A sugar-melting dish that spins at 3,500 rpm needs this lid to hold back the grains, while melted sugar at up to 186 °C escapes under its edge. Measured from the table and from the spindle axis, it lies on twelve small seats at height 144.4 on radius 49.5, is held by 3 mm rivets at three of them, 120° apart, and must end before radius 54.5, where the dish's edge turns up. Sugar is spooned in through the middle, past an 8 mm cap nut that reaches height 146.4 and has to be tightened with the lid in place; the lid is wiped and washed by hand, may rise to height 165, and 100,000 are needed a year.

Melted sugar sticks, so the lid gets a black non-stick coat over aluminium 3003-H14. At 0.6 mm the sheet is light, and it is blanked, formed and pierced in presses.

The outer part is a flat ring that ends at radius 54 and lies on the seats, so the slit below it stays even. Three 3.2 mm holes on radius 49.5 take the rivets. From radius 38.5 inward the lid rises at 25° to a crown about 6.6 mm above the ring. Grains that are thrown against this slope slide outward, back toward the hot wall.

The opening is 42 mm across. That leaves about 17 mm all round the nut for pouring, and room for a socket. Its edge turns down inside the crown by about 3 mm, which stiffens the thin sheet. At the bottom it bends level again, toward the nut, so the cut edge is the narrowest part of the opening, where the spoon and the fingers pass. Left square, the edge of so thin a sheet could cut a hand that washes the lid, so both its corners are rounded by 0.2 mm, by tumbling the pierced lid before it is coated.

The model, in CadQuery:

```python
"""Lid."""

import math
import cadquery as cq

HEIGHT = 180
LID_T = 0.6
LID_Z, LID_R, FILL_R, RIVET_R, RIVET_ANGLES = 145, 54, 21, 49.5, (10, 130, 250)
RIVET_HOLE = 3.2
EDGE_R = 0.2  # on both corners of the opening's cut edge, by tumbling
DISH_Z = 130
LID_LINE = [(0, 148.2), (22.2, 148.2), (23, 152), (38.5, LID_Z - LID_T / 2), (LID_R, LID_Z - LID_T / 2)]


def strip(line, t, radius):
    """The section of a wall t thick along a middle line with rounded corners."""
    points = [cq.Vector(*p) for p in line]
    ways = [(q - p).normalized() for p, q in zip(points, points[1:])]

    # ends of the straight runs, each with its direction
    stations = [(points[0], ways[0])]
    for corner, u, v in zip(points[1:], ways, ways[1:]):
        trim = radius * math.tan(u.getAngle(v) / 2)
        stations += [(corner - u * trim, u), (corner + v * trim, v)]
    stations.append((points[-1], ways[-1]))

    upper = [(p.x - d.y * t / 2, p.y + d.x * t / 2) for p, d in stations]
    lower = [(p.x + d.y * t / 2, p.y - d.x * t / 2) for p, d in stations]

    section = cq.Workplane("XZ").moveTo(*lower[0])
    for start, *bends, end in (upper, lower[::-1]):
        section = section.lineTo(*start)
        for a, b in zip(bends[::2], bends[1::2]):
            section = section.lineTo(*a).tangentArcPoint(b, relative=False)
        section = section.lineTo(*end)
    return section.close()


def spun(line, t, radius):
    """A round wall t thick, from its middle line (r, z)."""
    return strip(line, t, radius).revolve(360, (0, 0), (0, 1))


def polar(r, angles):
    return [(r * math.cos(math.radians(a)), r * math.sin(math.radians(a))) for a in angles]


def lid_form():
    return spun(LID_LINE, LID_T, 2.5 * LID_T)


openings = (
    cq.Workplane("XY", origin=(0, 0, DISH_Z))
    .circle(FILL_R)
    .pushPoints(polar(RIVET_R, RIVET_ANGLES))
    .circle(RIVET_HOLE / 2)
    .extrude(HEIGHT - DISH_Z)
)

lid = lid_form().cut(openings)

# the opening's cut edge is a narrow cylinder, centred on the axis at the lip's height
cut_edge = lid.faces(cq.selectors.NearestToPointSelector((0, 0, LID_LINE[0][1])))
result = cut_edge.edges("%CIRCLE").fillet(EDGE_R)
```
